Each rotor drive of a small quadcopter sticks out of the flat top of its pod and needs a cover that lets about 3 W of motor heat out. Put the origin on the rotor axis at that flat top, with x outward along the arm. The bearing tube is 8.4 mm across and ends at z = 7.3. The motor, 16 mm across at x = -15.6, ends at z = 7.6, and its terminals reach x = -26.4. The propeller's neck, 7.7 mm across, turns on the axis down to z = 8.2; its 14 mm hub starts at z = 12.5 and can sink by 0.3 mm. The pod offers two 4.2 mm bosses with 1.6 mm pilots, 13 mm from the axis at ±65 degrees from x, each topped by a cone 0.7 mm high. They take 2 x 6 mm tapping screws with 3.8 mm heads. The cap must cover the pod's opening, which is 29 mm across round the axis and 17.4 mm wide over the motor, as far as x = -27.6. The flat round it is free to 18 mm from the axis and, at the motor, 20 mm wide as far as x = -30.8. Yearly need: 200,000.

The space between motor and propeller decides the height. At 9.3 mm with a 1 mm wall, the roof clears the motor by 0.7 mm. A collar round the axis rises another 2 mm and stays 1.2 mm below the hub, or 0.9 mm when the rotor sinks. Its 9 mm hole leaves about 0.6 mm round the turning neck.

In plan the cap is a 34 mm round with a lobe over the motor, moulded in ABS and parted at its rim. Four slots, 2 x 13 mm, lie over the motor and its terminals and give about 100 mm² for its air. Three more windows surround the collar. All of them open along the mould's draw.

Two columns take the screws. Their heads sit in wells, 2 mm above the joint, and conical sockets underneath centre the cap on the pod's bosses.

The part in FreeCAD (millimetres):

```python
"""Pod cap. Stands on z = 0, round the rotor shaft."""

import math
import FreeCAD as App
import Part
from FreeCAD import Vector

DRAFT = 0.6
CLEAR_D = 2.2
BOSS_D, WELL_D, COLUMN_D = 4.2, 4.3, 6.4
SPIGOT = 0.7
SPIGOT_PLAY = 0.3
SPIGOT_CONE = 30
SEAT = 2  # from a joint face to the head of its screw
CAP_R, CAP_H, CAP_LOBE_HALF, CAP_LOBE_END, CAP_SCREW_R, CAP_SCREW_ANGLE = 17, 9.3, 9.8, 28.8, 13, 65
COVER_WALL, CAP_COLLAR_D, CAP_COLLAR_H, CAP_HOLE_D = 1, 11.4, 2, 9
CAP_SLOT, CAP_SLOT_X, CAP_SLOTS, CAP_SLOT_PITCH = (2, 13), -19.8, 4, 3.3  # over the motor
CAP_VENT, CAP_VENT_ANGLES = (7.5, 13, 52), (0, 122, -122)  # inner and outer radius, angle
Z = Vector(0, 0, 1)


def tan(degrees):
    return math.tan(math.radians(degrees))


def polar(r, degrees):
    return r * math.cos(math.radians(degrees)), r * math.sin(math.radians(degrees))


def across(x, y):
    """A point on either side of an arm."""
    return [(x, y), (x, -y)]


def peg(d, z0, z1, draft=DRAFT):
    """A round boss or core pin, d across at z0, that narrows toward z1."""
    h, base, way = abs(z1 - z0), Vector(0, 0, z0), Vector(0, 0, z1 - z0)
    if draft:
        return Part.makeCone(d / 2, d / 2 - h * tan(draft), h, base, way)
    return Part.makeCylinder(d / 2, h, base, way)


def spigot(face, way, play=0):
    """The cone on a boss that draws two mouldings into line; with play, its socket."""
    return peg(BOSS_D + play, face, face + way * SPIGOT, SPIGOT_CONE)


def outline(x0, x1, half, corner, z):
    """A rectangle along x with round corners, at height z."""
    left, right, side = x0 + corner, x1 - corner, half - corner
    centres = [(right, side), (left, side), (left, -side), (right, -side)]
    arcs = [Part.makeCircle(corner, Vector(x, y, z), Z, 90 * i, 90 * i + 90) for i, (x, y) in enumerate(centres)]
    edges = []
    for arc, following in zip(arcs, arcs[1:] + arcs[:1]):
        edges += [arc, Part.makeLine(arc.Vertexes[-1].Point, following.Vertexes[0].Point)]
    return Part.Wire(edges)


def tablet(x0, x1, half, corner, z0, z1, draft=DRAFT):
    """A rib or pocket along x with round corners; it has these sizes at z0, and narrows toward z1."""
    start = outline(x0, x1, half, corner, z0)
    if not draft:
        return Part.Face(start).extrude(Vector(0, 0, z1 - z0))
    e = abs(z1 - z0) * tan(draft)
    end = outline(x0 + e, x1 - e, half - e, corner - e, z1)
    return Part.makeLoft([start, end], True, True)


def sector(r0, r1, angle, z0, z1):
    """A window between two radii, centred on +x."""
    points = [(r0, z0), (r1, z0), (r1, z1), (r0, z1), (r0, z0)]
    face = Part.Face(Part.makePolygon([Vector(r, 0, z) for r, z in points]))
    return face.revolve(Vector(0, 0, 0), Z, angle).rotated(Vector(0, 0, 0), Z, -angle / 2)


CAP_SCREWS = across(*polar(CAP_SCREW_R, CAP_SCREW_ANGLE))


def cap_body(inset=0):
    top = CAP_H - inset
    body = peg(2 * (CAP_R - inset), -inset, top, 1.5)
    lobe = tablet(-CAP_LOBE_END + inset, 0, CAP_LOBE_HALF - inset, 4.5 - inset, -inset, top, 1.5)
    body = body.fuse(lobe).removeSplitter()
    if not inset:
        body = body.makeChamfer(0.6, [e for e in body.Edges if e.CenterOfMass.z > top - 0.01])
    return body


columns = [peg(COLUMN_D, -2, CAP_H, -DRAFT).translated(Vector(x, y, 0)) for x, y in CAP_SCREWS]
room = cap_body(COVER_WALL).cut(columns)

cap = cap_body()
cap = cap.fuse(peg(CAP_COLLAR_D, CAP_H - 0.8, CAP_H + CAP_COLLAR_H, 5)).removeSplitter()
cap = cap.cut(room)

cap = cap.cut(peg(CAP_HOLE_D, CAP_H - 2, CAP_H + CAP_COLLAR_H + 1, 0))
for angle in CAP_VENT_ANGLES:
    cap = cap.cut(sector(*CAP_VENT, CAP_H - 2, CAP_H + 1).rotated(Vector(0, 0, 0), Z, angle))
for i in range(CAP_SLOTS):
    x = CAP_SLOT_X + (i - (CAP_SLOTS - 1) / 2) * CAP_SLOT_PITCH
    cap = cap.cut(tablet(x - CAP_SLOT[0] / 2, x + CAP_SLOT[0] / 2, CAP_SLOT[1] / 2, 0.9, CAP_H - 2, CAP_H + 1, 0))
for x, y in CAP_SCREWS:
    for tool in (peg(WELL_D, SEAT, CAP_H + 1, -DRAFT), peg(CLEAR_D, 0, SEAT + 1, 0), spigot(0, 1, SPIGOT_PLAY)):
        cap = cap.cut(tool.translated(Vector(x, y, 0)))

result = cap.removeSplitter()
Part.show(result)
```
